Shelves in a test-tube rack are held at chosen heights by clips that a user pushes onto the posts and pulls off sideways with bare fingers, again and again. The posts are 10 mm across, with grooves 1.6 mm wide down to a 7.5 mm core; the shelves have 10.5 mm holes that slide over the posts, and must be stopped by a clip from below or above; lifting the loaded rack by its upper shelf puts up to 2.5 N along the post on one clip. Measured from the post's axis, the nearest tubes leave 8.25 mm free to either side, and there is 28 mm of room towards the rack's middle; the clips meet water, alcohols, acetonitrile, ethyl acetate, hexane and dichloromethane for up to ten minutes at 15 to 40 °C; yearly need is 9,000.

At 9,000 a year a small mould pays, and a flat clip needs no slides. PP suits the solvents and bends repeatedly without cracking.

The clip is 1.4 mm thick, which leaves 0.2 mm of play in the groove. Its 12.5 mm width overlaps the edge of the shelf's 10.5 mm hole by 1 mm a side, yet stays 2 mm clear of the tubes. The tab reaches 17 mm from the post's axis, so 12 mm stands out beyond the post for the fingers.

A 7.3 mm bore grips the 7.5 mm core. The mouth is 6.1 mm wide, so each arm must open 0.7 mm to pass the core; a flare to 7.9 mm guides it in. A slit behind the bore lengthens the arms to about 12 mm, which keeps the strain near 1.5 x 3.5 x 0.7/12² = 2.6 %. Next to the bore it narrows to 3 mm and stops the core.

The model, in CadQuery:

```python
"""Clip. The tab points along +x, the mouth along -x."""

import cadquery as cq

SLOT_D = 7.5
CLIP_D, CLIP_T, CLIP_REACH = 12.5, 1.4, 17
CLIP_BORE, CLIP_MOUTH, CLIP_FLARE = SLOT_D - 0.2, 6.1, 9  # the jaws grip the groove's core
CLIP_SLIT_W, CLIP_SLIT_FROM, CLIP_SLIT_TO = 5.5, 5, 12.5  # frees the two arms
CLIP_NECK = 3  # the slit is narrow next to the bore, where it stops the post

throat = (CLIP_BORE**2 - CLIP_MOUTH**2) ** 0.5 / 2 + 0.5

blank = (
    cq.Workplane("XY")
    .center(CLIP_REACH / 2 - CLIP_D / 4, 0)
    .slot2D(CLIP_REACH + CLIP_D / 2, CLIP_D)
    .extrude(CLIP_T)
)
slit = (
    cq.Workplane("XY")
    .center((CLIP_SLIT_FROM + CLIP_SLIT_TO) / 2, 0)
    .slot2D(CLIP_SLIT_TO - CLIP_SLIT_FROM, CLIP_SLIT_W)
    .extrude(CLIP_T)
)
neck = cq.Workplane("XY").box(
    CLIP_SLIT_FROM + CLIP_NECK, CLIP_NECK, CLIP_T, centered=(False, True, False)
)
bore = cq.Workplane("XY").circle(CLIP_BORE / 2).extrude(CLIP_T)
jaw = [(0, CLIP_MOUTH / 2), (-throat, CLIP_MOUTH / 2), (-CLIP_D / 2, CLIP_FLARE / 2)]
mouth = (
    cq.Workplane("XY")
    .polyline(jaw + [(x, -y) for x, y in reversed(jaw)])
    .close()
    .extrude(CLIP_T)
)

result = blank.cut(slit).cut(neck).cut(bore).cut(mouth)
```
